- Permanently blanks a spare connector port in the sealed aluminium case of a crawler's track drive.
- The port, from the case's outer face: a recess 27 mm in diameter (H7) and 6 mm deep, with a flat floor and a 0.4 mm lead-in. A 20 mm hole goes on from there into the case.
- Nothing may stand proud of the outer face, and no deep pocket may be left for scale to pack into.
- The case is leak-tested under 0.3 bar of vacuum. In use it meets spray and grit.
- It need not come out again.
- 20 a year.

The vacuum pushes the plug inward with only 0.03 × 573 = 17 N, and the recess floor, a ring 3.5 mm wide, takes that. Strength decides nothing here; sealing and a flush face do.

So it is a plain disc, bonded in. At 26.9 mm it leaves 0.1 mm on the diameter for adhesive, and at 6 mm thick it fills the recess to the outer face. A thread or an O-ring groove would add work for a port that stays shut.

It is turned and parted from aluminium bar, the case's own metal, so both expand alike. Both rims have the same 0.5 mm chamfer, so it can go in either way round, and the inner one gives surplus adhesive somewhere to go.

CAD program (CadQuery, mm):

```python
"""Port plug."""

import cadquery as cq

GLUE_GAP = 0.1
PORT_D = 27
PORT_DEEP = 6

result = (
    cq.Workplane("XY")
    .circle((PORT_D - GLUE_GAP) / 2)
    .extrude(PORT_DEEP)
    .faces("<Z or >Z")
    .edges()
    .chamfer(0.5)
)
```
